If the swing drive of a putting machine overruns, a pin on its pendulum must hit a urethane sleeve on the fixed head. The pin stands 76 mm from the swing axis on an 8 mm aluminium web, which has a countersunk hole for an M8 screw. It passes a 22 mm hole in a cover, 15 to 18 mm from the web, and a 22 mm wide slot in a lid at 23 to 26 mm. The sleeve begins 28 mm from the web. The blow of the full-speed pendulum is estimated at 4 kN and lands about 33 mm from the web, from either side. The pin's free end, 38 mm from the web, also carries a small sensor flag on an M3 screw. Each machine has one, so 50 are made a year.

The blow tries to tip the pin off the web: 4 kN at 33 mm is 132 N m, and one screw has to hold it. The wider the foot, the less the screw sees. With a 20 mm foot, which just passes the 22 mm hole and bears on 19 mm inside its chamfer, the screw pulls about 14 kN, or 380 MPa in an M8. A plain 14 mm pin, chamfered alike, would raise that to 20 kN.

Above 18 mm the pin narrows to 14 mm, which leaves 4 mm on each side in the lid's slot. At the step, which the screw's hole just reaches, 4,000 × 15 N mm gives 235 MPa, so it is turned from C45 and not from mild steel.

A 4.5 mm cross hole takes a tommy bar, as a round pin can't otherwise be held while its screw is tightened. It costs strength: at worst about 295 MPa beside it, still below the steel's yield. The free end is tapped M3 for the flag.

The part in CadQuery (millimetres):

```python
"""Stop pin."""

import cadquery as cq

PITCH = {3: 0.5, 4: 0.7, 5: 0.8, 6: 1, 8: 1.25, 10: 1.5}
LEAD_IN = 0.5

SHELL_WALL = 3
STOP_PIN_D = 14
STOP_PIN_FOOT = (20, 18)
STOP_PIN_U = -58
GREEN_RIM = -111
BACKING_DEEP = 18
WEB_U = (-104, GREEN_RIM + BACKING_DEEP - SHELL_WALL)


def tap(body, face, d, deep):
    """Blind threads, drilled three pitches deeper."""
    body = body.faces(face).workplane(origin=(0, 0, 0)).hole(d, deep)
    return body.faces(face).workplane(origin=(0, 0, 0)).hole(d - PITCH[d], deep + 3 * PITCH[d])


foot_r, foot_top = STOP_PIN_FOOT[0] / 2, STOP_PIN_FOOT[1]
pin_r, pin_top = STOP_PIN_D / 2, STOP_PIN_U - WEB_U[1]

STOP_PIN_OUTLINE = [
    (0, 0),
    (foot_r - LEAD_IN, 0),
    (foot_r, LEAD_IN),
    (foot_r, foot_top - LEAD_IN),
    (foot_r - LEAD_IN, foot_top),
    (pin_r, foot_top),
    (pin_r, pin_top - LEAD_IN),
    (pin_r - LEAD_IN, pin_top),
    (0, pin_top),
]

pin = cq.Workplane("XZ").polyline(STOP_PIN_OUTLINE).close().revolve(360, (0, 0, 0), (0, 1, 0))
pin = tap(pin, ">Z", 3, 6)
pin = tap(pin, "<Z", 8, 15)
pin = pin.cut(
    cq.Workplane("YZ", origin=(0, 0, 24)).circle(4.5 / 2).extrude(STOP_PIN_D, both=True)
)  # for a tommy bar

result = pin
```
